- Roof and control panel of the steel box that holds a mower's batteries and electronics. The user stands behind it.
- Datum: the box's middle (left is plus), its front face and the roof's upper face.
- End plates, 847 apart, set the profile: level for 98 back, sloping to a point 166.5 back and 72 down, then upright.
- The box's front wall meets the roof from below.
- The rear cover, with a foam gasket, is held along its upper edge by M5 screws at ±123 and ±369, 81 down.
- On the roof, 50 back: beacons at ±357, each with a hollow base on a ring gasket 96 inside and 112 outside, three M5 screws on a 60 radius and a 4 mm lead through a 16 mm grommet of 10 bore; an antenna with an M10 stud at +327, inside the left beacon's base.
- On the slope: 22 mm switches at +344, +34, −84 and −202; a snap-in meter, 56 × 24, at −315.
- Rain, and a fist on the stop button.
- 400 a year.

Roof, panel and rear rim are one sheet with two folds, so there is no seam above the electronics. The slope is about 46 degrees, which turns the switches toward a person standing behind and lets rain run off.

After the second fold the sheet goes down 16 mm. This rim stiffens the edge and gives the cover's gasket a flat seat, with the four screws along it.

The sheet is 1.5 mm DC01, which folds and welds well. It is too thin to tap: M5 has a pitch of 0.8 mm, so fewer than two turns would hold. All ten M5 threads, four in the rim and six under the beacons, are clinch nuts in 6.4 mm holes. They sit inside and leave the outer face flat for the gaskets.

The roof is too short for the beacons' gaskets: their inner edge reaches 98 mm back, which is the fold itself, so at the rear they have no flat seat, and rain can creep under the base. The box is therefore sealed at each hole. A 16 mm grommet would let the water in past the lead, which is 6 mm thinner than its bore, so both lead holes are 12.5 mm, for M12 cable glands that grip the 4 mm leads and have a sealing ring under their collars. They take the grommets' place. The antenna has a rubber ring, 10 × 18 × 1, under its foot, and threadlocker seals the beacons' screws in their nuts. Each gland is tightened before its beacon is screwed down, and the spare lead lies coiled in the hollow base. The glands are nylon, and the left beacon's spare lead lies on the side away from the antenna, since metal close by would weaken the radio's reception.

The laser cuts every opening in the flat blank. The outer edges are broken by 0.3 mm, since hands meet them, and the welded box is powder coated.

The model, in build123d:

```python
"""Box top, placed as in the mower: x = 0 is the box's middle, y = 450 its front face and z = 567 the roof's upper face; +y is back and +z up."""

import math
from build123d import *

SIDES = (1, -1)
X, Y, Z = Vector(1, 0, 0), Vector(0, 1, 0), Vector(0, 0, 1)
DOWN = (Align.CENTER, Align.CENTER, Align.MAX)
LENGTH = 1240
EDGE_BREAK = 0.3  # on cut edges that a hand meets, where the piece is too large to tumble
SIDE_X = 428
BOX_T, BOX_FRONT, BOX_FLOOR, BOX_TOP, BOX_RIDGE, BOX_EAVE, BOX_RIM = 1.5, 450, 294, 567, 548, 495, 16
COVER_T = 1.5
GASKET_T = 2
BOX_REAR = LENGTH / 2 - COVER_T - GASKET_T
BOX_SHIM, BOX_SHIMS = (30, 48, 1), 3  # between box and side plate, as many as the gap takes
BOX_OUT = SIDE_X - BOX_SHIMS * BOX_SHIM[2]
BOX_HALF = BOX_OUT - BOX_T
COVER_SCREWS = [(x, z) for z in (BOX_FLOOR + 9, BOX_EAVE - 9) for x in (-369, -123, 123, 369)]
TOP_NUTS = COVER_SCREWS[4:]
CLINCH_HOLE = 6.4
PANEL_WAY = Vector(0, BOX_RIDGE - BOX_REAR, BOX_TOP - BOX_EAVE).normalized()
PANEL = Plane((0, (BOX_RIDGE + BOX_REAR) / 2, (BOX_TOP + BOX_EAVE) / 2), -X, PANEL_WAY.cross(X))
STOP_X, GREEN_X, RED_X, METER_X, PANEL_HOLE, METER_CUT = 344, (34, -202), -84, -315, 22.3, (56, 24)
BEACON_X = 357
BEACON_Y = 500
BEACON_WIRE = 12.5  # for an M12 cable gland, since rain can creep under the beacon's base
SWITCH_X = (STOP_X, *GREEN_X, RED_X)
ANTENNA_AT = (BEACON_X - 30, BEACON_Y)
ANTENNA_STUD = (10, 10)  # a rubber ring under the antenna's foot seals its hole
BEACON_SCREWS = [(60 * math.cos(math.radians(a)), 60 * math.sin(math.radians(a))) for a in (180, 42, -42)]
BEACON_FEET = [(s * (BEACON_X + u), BEACON_Y + v) for s in SIDES for u, v in BEACON_SCREWS]


def at(origin, z=Z, x=None):
    """A place with its own z, and x if that matters."""
    return Location(Plane(origin, x_dir=x or (Y if abs(Vector(z).X) > 0.9 else X), z_dir=z))


def outline(points):
    """A polygon; a third number rounds that corner."""
    turn = sum(a[0] * b[1] - a[1] * b[0] for a, b in zip(points, points[1:] + points[:1]))
    with BuildSketch() as shape:
        Polygon(*[p[:2] for p in (points if turn > 0 else points[::-1])], align=None)
        for p in points:
            if len(p) > 2 and p[2]:
                fillet(shape.vertices().sort_by_distance((*p[:2], 0))[0], p[2])
    return shape.sketch


def folded(points, t, r):
    """The section of a sheet whose middle follows the points, bent to the inside radius r."""
    line = [Vector(p) for p in points]
    runs = [(b - a).normalized() for a, b in zip(line, line[1:])]
    faces = []
    for side in SIDES:
        face = []
        for p, a, b in zip(line, runs[:1] + runs, runs + runs[-1:]):
            corner = p + Z.cross(a + b) * (side * t / 2 / (1 + a.dot(b)))
            turn = a.cross(b).Z * side
            face.append((corner.X, corner.Y, 0 if abs(turn) < 1e-9 else r if turn > 0 else r + t))
        faces.append(face)
    return outline(faces[0] + faces[1][::-1])


def box_top_blank():
    under = PANEL.origin - PANEL.z_dir * (BOX_T / 2)
    top, rear, fall = BOX_TOP - BOX_T / 2, BOX_REAR - BOX_T / 2, PANEL_WAY.Y / PANEL_WAY.Z
    with BuildPart() as lid:
        with BuildSketch(Plane.YZ):
            add(folded([(BOX_FRONT, top), (under.Y + (top - under.Z) * fall, top), (rear, under.Z + (rear - under.Y) / fall), (rear, BOX_EAVE - BOX_RIM)], BOX_T, BOX_T))
        extrude(amount=BOX_HALF, both=True)
        with BuildSketch(PANEL):
            with Locations(*[(-x, 0) for x in SWITCH_X]):
                Circle(PANEL_HOLE / 2)
            with Locations((-METER_X, 0)):
                RectangleRounded(*METER_CUT, 1)
        extrude(amount=-BOX_T, mode=Mode.SUBTRACT)
        with BuildSketch(Plane.XY.offset(BOX_TOP)):
            with Locations(*[(s * BEACON_X, BEACON_Y) for s in SIDES]):
                Circle(BEACON_WIRE / 2)
            with Locations(*BEACON_FEET):
                Circle(CLINCH_HOLE / 2)
            with Locations(ANTENNA_AT):
                Circle((ANTENNA_STUD[0] + 0.5) / 2)
        extrude(amount=-BOX_T, mode=Mode.SUBTRACT)
        with Locations(*[at((x, BOX_REAR, z), Y) for x, z in TOP_NUTS]):
            Cylinder(CLINCH_HOLE / 2, BOX_T, align=DOWN, mode=Mode.SUBTRACT)
    return lid.part


blank = box_top_blank()
t = BOX_T

with BuildPart() as piece:
    add(blank)
    normals = {}
    for face in piece.faces():
        for edge in face.edges():
            normals.setdefault(edge, []).append(face.normal_at(edge @ 0.5))
    square = [edge for edge, ways in normals.items() if abs(ways[0].dot(ways[-1])) < 0.01]
    chamfer([edge for edge in square if not edge.is_closed and abs(edge.length - t) > 0.01], EDGE_BREAK)

result = piece.part
```
